A jaw coupling, 55 across, links a vacuum pump to its motor. This housing joins the two machines round it. In mm from the shaft axis at the motor's flange: z to the pump, y down.

- Motor: spigot 110 × 3.5, four M8 studs at radius 65, 45° off the vertical. It weighs 23 kg, centred about 150 behind its flange, and gives 20 N m.
- Pump: face at z 126, spigot 60 × 4, M8 threads at radius 38.5 every 90° from the vertical, for cap screws put in from the motor's end.
- When the pump is lifted, the motor hangs from this housing.
- Front foot: M8 × 20 stud at z 15, the foot's top at y 120. It clamps the cooler's mounting bar, 8 thick, against the housing, whose thread therefore starts at y 112.
- A cooler coil surrounds it at radius 86; below the shaft it starts at z 38.
- Oil leaking from the pump's shaft seal must show outside. Fingers must not reach the coupling.
- 1,200 a year.

Both machines are centred by bores in one casting, 110 mm for the motor and 60.04 mm for the pump, which keeps the coupling in line. Gravity die casting in A356 suits a drafted bell with few machined faces.

The coupling would fit a much narrower bell. The pump's screws decide: their 15 mm seats at radius 38.5 need 92 mm inside, and the cavity tapers from about 100 to 94 mm.

The wall is about 6 mm. When the pump hangs, the motor bends the far end with 226 N × 0.276 m = 62 N m. That gives 62,000 / (π × 50² × 6) = 1.3 MPa.

The motor flange is 160 mm across, so it stays inside the cooler coil. Only the foot's leg goes lower, and it ends at z 29, before the coil starts there. The leg is hollowed to avoid a thick lump of metal.

An 8 mm hole underneath lets leaked oil out. The coupling turns 27 mm behind it, beyond a fingertip.

CAD program (FreeCAD, mm):

```python
"""Coupling housing."""

import FreeCAD as App
import Part
from FreeCAD import Vector
from math import cos, radians, sin, tan


def polar(r, angle, about=(0, 0)):
    return about[0] + r * cos(radians(angle)), about[1] + r * sin(radians(angle))


M8 = (8, 1.25)
DIE_DRAFT = 2
DIE_STOCK = 1.5
BLEND = 3
AXIS_Z, MOTOR_Y, STAGE_Y, FOOT_H = 140, 70, 311, 20
STAGE_L = 166
HUB_H = 32
SPIGOT_D = 60
HUB_SCREWS = [polar(38.5, a) for a in range(0, 360, 90)]
BELL_L = STAGE_Y - STAGE_L / 2 - HUB_H - MOTOR_Y
MOTOR_FLANGE, MOTOR_SPIGOT, MOTOR_SCREWS = 160, 110, [polar(65, a) for a in range(45, 360, 90)]  # IEC B14 FT130
BELL_FLANGE, BELL_D, BELL_BORE, BELL_FLOOR, BELL_RECESS, LEG_W, LEG_L, FRONT_FOOT = 12, 112, 98, 10, 4, 32, 29, 15
STUD_SEAT = 17
WEEP_D = 8
WEEP_Z = 40
COIL_BAR_T = 8
LEG_END = AXIS_Z - FOOT_H - COIL_BAR_T


def hole(d, depth, at, way=Vector(0, 0, -1)):
    """A cutter that runs from at along way."""
    return Part.makeCylinder(d / 2, depth, at, way)


def cone(d, z0, z1, draft=DIE_DRAFT):
    """A drafted boss, d across at z0."""
    return Part.makeCone(d / 2, d / 2 - (z1 - z0) * tan(radians(draft)), z1 - z0, Vector(0, 0, z0))


def rounded(at, w, h, r, z):
    """A rectangle with round corners, centred on at."""
    x, y = w / 2 - r, h / 2 - r
    arcs = [
        Part.makeCircle(r, Vector(at[0] + i * x, at[1] + j * y, z), Vector(0, 0, 1), a, a + 90)
        for i, j, a in ((1, 1, 0), (-1, 1, 90), (-1, -1, 180), (1, -1, 270))
    ]
    edges = []
    for arc, following in zip(arcs, arcs[1:] + arcs[:1]):
        edges += [arc, Part.makeLine(arc.Vertexes[-1].Point, following.Vertexes[0].Point)]
    return Part.Wire(edges)


def pad(z, at, w, h, r, length, draft):
    """A block with round corners that rises from z."""
    inset = abs(length) * tan(radians(draft))
    return Part.makeLoft(
        [rounded(at, w, h, r, z), rounded(at, w - 2 * inset, h - 2 * inset, r - inset, z + length)], True, True
    )


def domed(shape, r=BLEND):
    """The shape with its top edges rounded."""
    top = shape.BoundBox.ZMax
    return shape.makeFillet(r, [e for e in shape.Edges if abs(e.CenterOfMass.z - top) < 0.01])


def bell_body(stock=0):
    """The coupling housing; z runs from the motor's flange to the pump, and y points down."""
    flange_top = BELL_FLANGE + stock
    bell = cone(MOTOR_FLANGE, -stock, flange_top)
    bell = bell.fuse(cone(BELL_D, 0, BELL_L + stock, 1.5)).removeSplitter()
    root = [
        e for e in bell.Edges
        if isinstance(e.Curve, Part.Circle)
        and abs(e.Curve.Center.z - flange_top) < 0.01
        and e.Curve.Radius < BELL_D / 2
    ]
    bell = bell.makeFillet(BLEND, root)
    leg = pad(-stock, (0, (LEG_END + 2 * stock + BELL_BORE / 2) / 2), LEG_W, LEG_END + 2 * stock - BELL_BORE / 2, 3, LEG_L + stock, DIE_DRAFT)
    bell = bell.fuse(leg).removeSplitter()
    bell = bell.cut(pad(LEG_L, (0, LEG_END - 32), LEG_W - 13, 34, 4, 7 - LEG_L, 3))
    bell = bell.cut(domed(cone(BELL_BORE + 2, -stock, BELL_L - BELL_FLOOR - stock, 1.5)))
    return bell.cut(cone(SPIGOT_D - 4, BELL_L - BELL_FLOOR - 2 * stock, BELL_L + stock))


bell = bell_body(DIE_STOCK)
bell = bell.common(Part.makeBox(300, 300, BELL_L, Vector(-150, LEG_END - 300, 0)))
bell = bell.cut(Part.makeCylinder(MOTOR_SPIGOT / 2, BELL_RECESS))
bell = bell.cut(Part.makeCylinder(SPIGOT_D / 2 + 0.02, BELL_L))
for x, y in HUB_SCREWS:
    bell = bell.cut(hole(9, BELL_FLOOR, Vector(x, y, BELL_L)))
    bell = bell.cut(hole(15, 3, Vector(x, y, BELL_L - BELL_FLOOR)))
for x, y in MOTOR_SCREWS:
    bell = bell.cut(hole(9, BELL_FLANGE, Vector(x, y, BELL_FLANGE)))
    bell = bell.cut(Part.makeCylinder(STUD_SEAT / 2, 5, Vector(x, y, BELL_FLANGE)))
bell = bell.cut(hole(M8[0], 17, Vector(0, LEG_END, FRONT_FOOT), Vector(0, -1, 0)))
# drains and shows a leak of the shaft seal
bell = bell.cut(hole(WEEP_D, BELL_D - BELL_BORE, Vector(0, BELL_D / 2, WEEP_Z), Vector(0, -1, 0)))

result = bell.removeSplitter()
Part.show(result)
```
